Background: a sprung rocker presses a 125 × 50 drive wheel up against an overhead rail. This upright plate is the rocker's side away from the motor. Lengths x are from the wheel's axis; heights z have that axis at 59.5.

- Wheel journal in a 6807 bearing (35 × 47 × 7) on the axis.
- Rocker pivot: 20 mm bronze bush at (124, 76).
- Spring seat, M6 screws at (−127, 64) and (−101, 64); the spring lifts both cheeks together with 1.68 kN at x = −114.
- Cross stay, M8 screw at (103, 28).
- Guard tray under the lower edge at z = −36, from x = −85 to 55, with M4 screws at x = −72 and 42.
- Rail's underside at z = 122.
- The tyre's wear must be visible without dismantling.
- Make 60 a year.

Every interface lies in one plane, so a flat S355 plate cut by laser does the job; only the small holes are drilled, and the bearing's seat and the pivot's hole bored. It is 8 mm thick: the 7 mm bearing fits within it, and the lower edge can take M4 threads for the guard.

The outline runs from pivot to spring seat and stops at z = 116, 6 mm below the rail with a new tyre. As the tyre wears, the rocker swings up: each millimetre off the tread's radius lifts the top edge by up to 1.65 mm. The tyre must be changed at 2 mm of wear, which leaves 2.7 mm; the spring seat has less room. It starts 6 mm under the blade that carries the rocker, and its far end, at x = −139, rises 2.12 mm per millimetre of wear: at 2.8 mm it would touch the blade and the wheel would lose its grip. A straight foot reaches down to the guard.

Half the spring's force, 840 N, acts 114 mm from the axis: 96 N m at the bored section. Even with the openings there, that is under 10 MPa, so I can afford to cut windows. Two 8 mm holes face the tyre's flank, but the tread's edge comes into them only after 3.7 mm of wear, which is too late. A curved window below starts just outside the tread, which is seen through it at an angle, and a second one lies above the bearing, facing the 95 mm hub. So the lower window is the one to judge the wear by.

The seat is 46.98, a light press for the outer ring.

CAD program (OpenSCAD, mm):

```openscad
// Bearing cheek, drawn lying flat: x is the brief's x, and y is its height z.

$fn = 180;
eps = 0.01;

PITCH_M4 = 0.7;
CLEAR_M6 = 6.6;
CLEAR_M8 = 9;
RAIL_Z = 122;
DRIVE_D = 125;
DRIVE_Z = RAIL_Z - DRIVE_D / 2;
CHEEK_T = 8;
CHEEK_SEAT = 46.98;
CHEEK_HALF = 145;
CHEEK_TOP = 116;
CHEEK_BOTTOM = -36;
SIGHT_HOLES = [for (x = [-32, 32]) [x, 15]];
ROCKER_PIVOT = [124, 76];
STAY_AT = [103, 28];
SPRING_X = -114;
SPRING_SEAT_Z = 54;
SPRING_SEAT_T = 20;
BUSH_D = 20;
SEAT_SCREWS = [for (x = [-13, 13]) [SPRING_X + x, SPRING_SEAT_Z + SPRING_SEAT_T / 2]];
GUARD_X = -15;
GUARD_L = 140;
GUARD_SCREWS = [-57, 57];

function unit(v) = v / norm(v);

// Points along an arc, without its last one.
function arc(centre, r, from, to) =
    let (n = ceil($fn * abs(to - from) / 360))
    [for (i = [0 : n - 1])
        let (a = from + (to - from) * i / n)
        centre + r * [cos(a), sin(a)]];

// Points that round corner p, between its neighbours a and b.
function rounded(a, p, b, r) =
    let (
        u = unit(a - p),
        v = unit(b - p),
        half = acos(u * v) / 2,
        reach = r / tan(half),
        centre = p + unit(u + v) * r / sin(half),
        start = p + u * reach - centre,
        from = atan2(start.y, start.x),
        to = from + sign(cross(v, u)) * (180 - 2 * half)
    )
    [each arc(centre, r, from, to), p + v * reach];

module holes(d, spots) {
    for (spot = spots) translate(spot) circle(d = d);
}

// A thread along +y, with the tap drill three pitches deeper.
module blind_tap(m, pitch, depth) {
    rotate([-90, 0, 0]) translate([0, 0, -eps]) {
        cylinder(d = m, h = depth + eps);
        cylinder(d = m - pitch, h = depth + 3 * pitch + eps);
    }
}

// A shape through corners [x, y] or [x, y, radius].
module outline(corners) {
    n = len(corners);
    xy = [for (c = corners) [c.x, c.y]];
    polygon([for (i = [0 : n - 1])
        each len(corners[i]) == 3
            ? rounded(xy[(i + n - 1) % n], xy[i], xy[(i + 1) % n], corners[i][2])
            : [xy[i]]]);
}

// A slot with round ends, bent about the origin.
module slot_arc(r, from, to, width) {
    polygon([
        each arc([0, 0], r + width / 2, from, to),
        each arc(r * [cos(to), sin(to)], width / 2, to, to + 180),
        each arc([0, 0], r - width / 2, to, from),
        each arc(r * [cos(from), sin(from)], width / 2, from + 180, from + 360)
    ]);
}

module cheek_outline() {
    left = GUARD_X - GUARD_L / 2;
    right = GUARD_X + GUARD_L / 2;
    outline([
        [-CHEEK_HALF, 25, 30],
        [20 - CHEEK_HALF, -16, 20],
        [left, -16, 6],
        [left, CHEEK_BOTTOM],
        [right, CHEEK_BOTTOM],
        [right, -16, 6],
        [CHEEK_HALF - 20, -16, 20],
        [CHEEK_HALF, 25, 30],
        [CHEEK_HALF, 92, 20],
        [105, CHEEK_TOP, 30],
        [-90, CHEEK_TOP, 30],
        [-CHEEK_HALF, 80, 20]
    ]);
}

difference() {
    linear_extrude(CHEEK_T) difference() {
        cheek_outline();
        holes(BUSH_D, [ROCKER_PIVOT]);
        holes(CLEAR_M6, SEAT_SCREWS);
        holes(CLEAR_M8, [STAY_AT]);
        holes(8, SIGHT_HOLES);
        holes(CHEEK_SEAT, [[0, DRIVE_Z]]);  // seat of a 6807
        // two curved windows: the lower one shows the tyre's tread, the upper one faces the hub
        translate([0, DRIVE_Z]) {
            slot_arc(76, 242, 298, 22);
            slot_arc(42, 42, 138, 12);
        }
    }
    for (x = GUARD_SCREWS)
        translate([GUARD_X + x, CHEEK_BOTTOM, CHEEK_T / 2]) blind_tap(4, PITCH_M4, 9);
}
```
